This piece joins two folding blades to a drone's motor. It turns at up to 4,100 rpm, outdoors and in spray.

From the motor's top face on the shaft axis, in mm:
- the motor offers four M4 threads on a 31 circle, and a round shaft head 16 across and 2 high to centre on;
- the blades pivot 35 either side of the axis, each on a steel bush of 10 diameter. The washer under each blade rests at height 12, and the bush goes 3 deeper;
- an M5 bolt comes down through each bush and reaches 10.2 below that level;
- each blade pulls outward with 2.5 kN. A strap above the blades takes half of it, this piece the other half;
- the blade's eye is 32 across and must turn freely.

Yearly need: 1,200.

Half of a blade's pull, 1.25 kN, enters at the bush's seat and must cross to the other blade. I mill the hub from flat bar in 7075-T6 for its strength.

It is 12 mm high only at the two ears, where the blades need their level and the M5 bolts need thread. The middle is cut down to 4 mm. The M4 heads stand there and end at 8 mm, below the blades.

The weakest section is beside an ear, 18 x 4 mm. The pull gives 17 MPa on average. It also acts 8.5 mm above the middle of that section. If the strap gave no help, 1,250 x 8.5 / 48 mm³ would add about 220 MPa, roughly half of what 7075 bears before it yields.

The inside corner at the foot of each ear lies just where this stress is highest. Left sharp, such a notch can double the 237 MPa to about 470, close to yield, at each run-up, and a crack there could throw a blade. So both corners have a radius of 2 mm, which a cutter with rounded corners leaves. At half the section's thickness, it brings the factor down to about 1.3, and the peak to about 310 MPa.

Each bush sits in a 10 mm seat, 3 mm deep, so the bolt carries no side load. The bore centres the hub on the shaft head, so it is 16.03 mm. At 16.2 mm it would have 0.2 mm of play and let the hub sit 0.1 mm off the axis. Hub, blades and strap weigh about 0.2 kg, so at 4,100 rpm that would shake the motor with nearly 4 N. With 0.03 mm of play it is under 0.6 N.

The part in build123d (millimetres):

```python
"""Prop hub."""

from math import cos, radians, sin
from build123d import *

BLADE_R = 35
CLEAR = {3: 3.4, 4: 4.5, 5: 5.5}
HEAD_FIT = 0.03  # play on the diameter: the shaft head centres the hub
PROP_PCD = 31
SHAFT_HEAD_D = 16
HUB_D = 42
HUB_T = 12
HUB_EAR_W = 18
HUB_FLANGE = 4
EAR_FOOT_R = 2  # a sharp corner here could start a crack
BUSH_D = 10
BUSH_SEAT = 3
LOW = (Align.CENTER, Align.CENTER, Align.MIN)
CUT = Mode.SUBTRACT


def circle_of(d, count, start=45):
    return [(d / 2 * cos(radians(start + 360 * k / count)), d / 2 * sin(radians(start + 360 * k / count))) for k in range(count)]


with BuildPart() as hub:
    with BuildSketch() as plan:
        Circle(HUB_D / 2)
        SlotCenterToCenter(2 * BLADE_R, HUB_EAR_W, rotation=90)
        fillet([v for v in plan.vertices() if 1 < abs(v.Y) < HUB_D / 2], 6)
    extrude(amount=HUB_T)
    with Locations((0, 0, HUB_FLANGE)):
        Box(2 * HUB_D, 2 * BLADE_R - HUB_EAR_W, HUB_T, align=LOW, mode=CUT)
    fillet(hub.edges().filter_by(Axis.X).group_by(Axis.Z)[0], EAR_FOOT_R)
    Hole((SHAFT_HEAD_D + HEAD_FIT) / 2)
    with Locations(*circle_of(PROP_PCD, 4)):
        Hole(CLEAR[4] / 2)
    with Locations((0, BLADE_R), (0, -BLADE_R)):
        Hole(5 / 2)
        with Locations((0, 0, HUB_T)):
            Hole(BUSH_D / 2, BUSH_SEAT)

result = hub.part
```
